- Body of a compressor's intake valve: air passes down through it, and a piston inside shuts it.
- Datum: centre of its lower face, z up, in mm.
- Compressor below: flat pad 150 square, 96 opening, M10 threads on a 116 square.
- Cover at z 160: pilot 99.92 across, reaching down to z 150, where it forms the seat; four M6 screws on a 120 circle.
- Valve disc: 82 across, opens 12 downward from the seat. Its spring, 20 across, stands at z 75.
- Piston: 39.92 across with a 9.92 rod, lifts 12. Its return spring bears at z 67.
- Lid below the piston: M45 x 1.5, sealing at z 15.
- Solenoid valve: G1/8 at y 78, z 28.5; it feeds air under the piston.
- Flow 4.24 m³/min. After a stop, up to 17.6 bar can stand inside. Oil splash, 85 °C.
- 200 a year.

Air must flow round a cylinder that sits in the middle of its path. I hang this cylinder, 56 mm across, on two webs inside the barrel. About 5,000 mm² remain for the air: 0.0707 m³/s / 0.005 m² = 14 m/s.

Such an inside needs a core, so the body is sand-cast. A356 casts well and keeps weight off the compressor. The barrel is at least 7 mm thick, and 17.6 bar loads it with 1.76 x 50 / 7 = 13 MPa.

The webs are 14 mm wide because one of them holds the 6 mm passage from the solenoid to the piston. No pipe crosses the air stream.

Cylinder and rod guide are bored in one set-up from the flange. If they were out of line, piston and rod would jam. A 4 mm hole vents the room above the piston into the intake, so trapped air can't hold the piston back.

Four ribs outside give the cover's screws enough metal. The lower face has a groove for an O-ring.

The part in build123d (millimetres):

```python
"""Intake body."""

import math
from collections import namedtuple
from functools import cache
from build123d import *

DRAFT = 2
CAST_R = 4
EDGE_R = 3
STOCK = 3
SPOT_STOCK = 2
GROOVE_W, GROOVE_DEPTH = 1.4, 0.75  # for O-rings, in cords
Ring = namedtuple("Ring", "bore cord")
INLET_D = 96
INLET_PAD_R = 16
Bearing = namedtuple("Bearing", "bore outside width")
FINE_PITCH = 1.5
INTAKE_H, INTAKE_R, INTAKE_FLANGE_T, INTAKE_DRAFT, INTAKE_RING = 160, 57, 14, 1.25, Ring(108, 3)
INTAKE_FLANGE, INTAKE_PCD, INTAKE_RIB, INTAKE_WEB, CONTROL_BOSS = 152, 120, 15, 14, (28, 45)
CHAMBER_D = 100
THROAT_D = 76
THROAT_Z = 118
INTAKE_CYLINDER, CYLINDER_D, INTAKE_BORE, INTAKE_ROD = (15, 67, 75), 56, 40, 10  # bottom, ceiling and top of the cylinder
INTAKE_PORT_Z = 28.5
INTAKE_LID = Bearing(45, 54, 12)
Pipe = namedtuple("Pipe", "d pitch length bore flats boss core")  # ISO 228
G8 = Pipe(9.73, 0.907, 8, 4, 14, 18, 8.8)
G1 = Pipe(33.25, 2.309, 18, 25, 41, 45, 30.75)
TAP_DRILL = {4: 3.3, 5: 4.2, 6: 5, 8: 6.8, 10: 8.5, 12: 10.2, 16: 14}
PITCH = {4: 0.7, 5: 0.8, 6: 1, 8: 1.25, 10: 1.5, 12: 1.75, 16: 2}
CLEAR = {4: 4.5, 5: 5.5, 6: 6.6, 8: 9, 10: 11, 12: 13.5, 16: 17.5}
SPOT_FACE = {8: 15, 10: 18, 12: 20, G8: 16, G1: 48}
X, Y, Z = Vector(1, 0, 0), Vector(0, 1, 0), Vector(0, 0, 1)
HOME, FLIP = Location(), Rot(180, 0, 0)


def at(origin, z=Z, x=None):
    """A place whose z axis, and x axis if given, point as named."""
    return Location(Plane(origin=origin, z_dir=z, x_dir=x or (Y if abs(z.X) > 0.99 else X - z * z.X)))


def spot(place, x=0, y=0, z=0):
    return (place * Pos(x, y, z)).position


def way(place, local=Z):
    return spot(place, *local) - place.position


def raised(places, height):
    return [p * Pos(0, 0, height) for p in places]


def grid(dx, dy, place=HOME):
    """The corners of a rectangle, or the ends of a line if one side is 0."""
    return [place * Pos(x, y) for x in sorted({-dx / 2, dx / 2}) for y in sorted({-dy / 2, dy / 2})]


def circle(d, count, place=HOME, start=45):
    return [place * Rot(0, 0, start + 360 * k / count) * Pos(d / 2, 0) for k in range(count)]


Holes = namedtuple("Holes", "places d depth thread pitch thread_depth flat through", defaults=(0, 0, 0, False, False))


def drilled(d, depth, *places, **how):
    """Holes that go down the z of each place: to a drill's point, flat or through."""
    return Holes(places, d, depth, **how)


def tapped(d, depth, *places, through=False):
    """Metric threads; blind ones are drilled three pitches deeper."""
    return Holes(places, TAP_DRILL[d], depth + 3 * PITCH[d] * (not through), d, PITCH[d], depth, through=through)


def ported(pipe, *places, through=0, depth=0):
    """ISO 228 ports: through a wall of that thickness, or blind, and flat if a depth is given."""
    thread = through or pipe.length + 2
    return Holes(places, pipe.core, through or depth or round(thread + 2 * pipe.pitch), pipe.d, pipe.pitch, thread, bool(depth) or pipe == G1, bool(through))


INTAKE_HOLES, INTAKE_COVER_HOLES = grid(116, 116), circle(INTAKE_PCD, 4, start=0)
CYLINDER_MOUTH = Pos(0, 0, INTAKE_CYLINDER[0]) * FLIP
CYLINDER_LEAD = CYLINDER_MOUTH * Pos(0, 0, -INTAKE_LID.width - 2)
CONTROL_PORT = at((0, 78, INTAKE_PORT_Z), Y, -X)
INTAKE_BOLTS = drilled(CLEAR[10], INTAKE_FLANGE_T, *raised(INTAKE_HOLES, INTAKE_FLANGE_T), through=True)
INTAKE_SEATS = [(SPOT_FACE[10], [*INTAKE_BOLTS.places, CONTROL_PORT]), (CYLINDER_D + 2, [CYLINDER_MOUTH]), (34, [Pos(0, 0, INTAKE_CYLINDER[2])])]
INTAKE_DRILLING = [
    INTAKE_BOLTS,
    tapped(6, 14, *raised(INTAKE_COVER_HOLES, INTAKE_H)),
    Holes([CYLINDER_MOUTH], INTAKE_LID.bore - FINE_PITCH, INTAKE_LID.width + 2, INTAKE_LID.bore, FINE_PITCH, INTAKE_LID.width - 1, flat=True),
    ported(G8, CONTROL_PORT),
    drilled(6, CONTROL_PORT.position.Y - INTAKE_BORE / 2 + 1, CONTROL_PORT),
    drilled(4, INTAKE_CYLINDER[2] - INTAKE_CYLINDER[1] + 1, Pos(13.5, 0, INTAKE_CYLINDER[2])),  # vents the spring room
]
CUT = Mode.SUBTRACT


def rod(d, start, end, *places, mode=Mode.ADD):
    """A cylinder along the z of each place."""
    with Locations(*raised(places or [HOME], (start + end) / 2)):
        Cylinder(d / 2, end - start, mode=mode)


def bore(d, start, end, *places):
    rod(d, start, end, *places, mode=CUT)


def block(x, y, z, place=HOME, mode=Mode.ADD):
    """A box; each size is a range, or a length about the middle."""
    spans = [s if isinstance(s, tuple) else (-s / 2, s / 2) for s in (x, y, z)]
    with Locations(place * Pos(*(sum(s) / 2 for s in spans))):
        Box(*(abs(b - a) for a, b in spans), mode=mode)


def turned(points, place=HOME, mode=Mode.ADD):
    """A profile of (radius, z), revolved about the z of the place. A third size rounds that corner."""
    with BuildSketch(Plane(place * Rot(90, 0, 0))) as profile:
        Polygon(*(p[:2] for p in points), align=None)
        for r, z, corner in (p for p in points if len(p) > 2):
            fillet(profile.vertices().sort_by_distance((r, z))[0], corner)
    revolve(profile.sketch, Axis(place.position, way(place)), mode=mode)


def drill(*patterns):
    for holes in patterns:
        r, point = holes.d / 2, 0 if holes.flat or holes.through else 0.3 * holes.d
        thread = [(holes.thread / 2, 0), (holes.thread / 2, -holes.thread_depth)] if holes.thread else []
        core = [(r, -holes.thread_depth), (r, -holes.depth)] if holes.depth > holes.thread_depth else []
        with BuildPart() as hole:
            turned([(0, 0), *thread, *core, (0, -holes.depth - point)])
        with Locations(*holes.places):
            add(hole.part, mode=CUT)


def spot_face(d, *places):
    bore(d, 0, 3 * STOCK, *places)


def faced(place, size=(1000, 1000)):
    """Takes off the stock that stands over a machined face."""
    block(*size, (0, 6 * STOCK), place, CUT)


def lead_in(d, place=HOME, lead=1):
    """A chamfer at the mouth of a bore that goes down the z of the place."""
    turned([(0, 0), (d / 2 + lead, 0), (d / 2 - 1, -lead - 1), (0, -lead - 1)], place, CUT)


def groove_band(seal):
    """The outline of a face groove; the pressure within pushes the O-ring against its outer wall."""
    outside = seal.bore / 2 + seal.cord
    return Face(Wire.make_circle(outside), [Wire.make_circle(outside - GROOVE_W * seal.cord)])


def face_groove(seal, place=HOME):
    extrude(place * groove_band(seal), GROOVE_DEPTH * seal.cord, dir=-way(place), mode=CUT)


def lean(length, angle=DRAFT):
    """How far a wall with draft leans over a length."""
    return length * math.tan(math.radians(angle))


def drafted(outline, length, place=HOME, mode=Mode.ADD, angle=DRAFT, edge=0):
    """A sketch, extruded with draft along the z of the place; its far edge may be rounded."""
    with BuildPart() as boss:
        extrude(outline, length, taper=angle)
        if edge:
            fillet(boss.faces().sort_by(Axis.Z)[-1].edges(), edge)
    with Locations(place):
        add(boss.part, mode=mode)


def blend(radius=CAST_R):
    """Fillets the edges where the last feature meets the casting."""
    fillet(edges(Select.NEW), radius)


@cache
def intake_pattern():
    """Parted at the flange's face; four ribs carry the cover's screws."""
    parting, high = Pos(0, 0, -STOCK), INTAKE_H + 2 * STOCK
    grow = lean(high, INTAKE_DRAFT)
    with BuildSketch() as flange:
        RectangleRounded(INTAKE_FLANGE, INTAKE_FLANGE, INLET_PAD_R)
    with BuildSketch() as barrel:
        Circle(INTAKE_R + grow)
        with PolarLocations(INTAKE_PCD / 2, len(INTAKE_COVER_HOLES)):
            Circle(INTAKE_RIB / 2 + grow)
        fillet(barrel.vertices().filter_by(lambda v: Vector(v).length < INTAKE_R + grow + 1), 2 * CAST_R)
    with BuildSketch() as boss:
        with Locations((0, CONTROL_PORT.position.Y + 2 * STOCK)):
            RectangleRounded(CONTROL_BOSS[0], INTAKE_R, 6, align=(Align.CENTER, Align.MAX))
    with BuildPart() as part:
        drafted(flange.sketch, STOCK + INTAKE_FLANGE_T + SPOT_STOCK, parting, edge=1)
        drafted(barrel.sketch, high, parting, angle=INTAKE_DRAFT)
        blend(EDGE_R)
        drafted(boss.sketch, STOCK + CONTROL_BOSS[1], parting, edge=EDGE_R)
        blend(EDGE_R)
    return part.part


@cache
def intake_core(prints=2 * STOCK):
    """The way of the air, round a cylinder that stands on two webs."""
    low, _, top = INTAKE_CYLINDER
    throat, chamber, room = THROAT_D / 2 - STOCK, CHAMBER_D / 2 - STOCK, INTAKE_R - 6
    with BuildSketch() as bridge:
        Circle(CYLINDER_D / 2)
        Rectangle(INTAKE_WEB, 2 * INTAKE_R)
        fillet(bridge.vertices().filter_by(lambda v: 1 < abs(v.Y) < CYLINDER_D), CAST_R)
    with BuildPart() as part:
        turned(
            [(0, -prints), (INLET_D / 2, -prints), (INLET_D / 2, 4), (room, INTAKE_FLANGE_T), (room, THROAT_Z - 26, 10), (throat, THROAT_Z - 6)]
            + [(throat, THROAT_Z + STOCK), (chamber, THROAT_Z + STOCK, CAST_R), (chamber, INTAKE_H + prints), (0, INTAKE_H + prints)]
        )
        extrude(Plane.XY.offset(low - STOCK) * bridge.sketch, top - low + 2 * STOCK, mode=CUT)
        blend(2)
    return part.part


low, ceiling, top = INTAKE_CYLINDER
pattern, core = intake_pattern(), intake_core()
with BuildPart() as part:
    add(pattern)
    add(core, mode=CUT)
    faced(FLIP)
    faced(Pos(0, 0, INTAKE_H))
    face_groove(INTAKE_RING, FLIP)
    bore(CHAMBER_D, THROAT_Z, INTAKE_H)
    lead_in(CHAMBER_D, Pos(0, 0, INTAKE_H))
    bore(THROAT_D, THROAT_Z - 12, THROAT_Z)
    for d, places in INTAKE_SEATS:
        spot_face(d, *places)
    bore(INTAKE_BORE, low, ceiling)
    lead_in(INTAKE_BORE, CYLINDER_LEAD)
    bore(INTAKE_ROD, low, top)
    drill(*INTAKE_DRILLING)

result = part.part
```
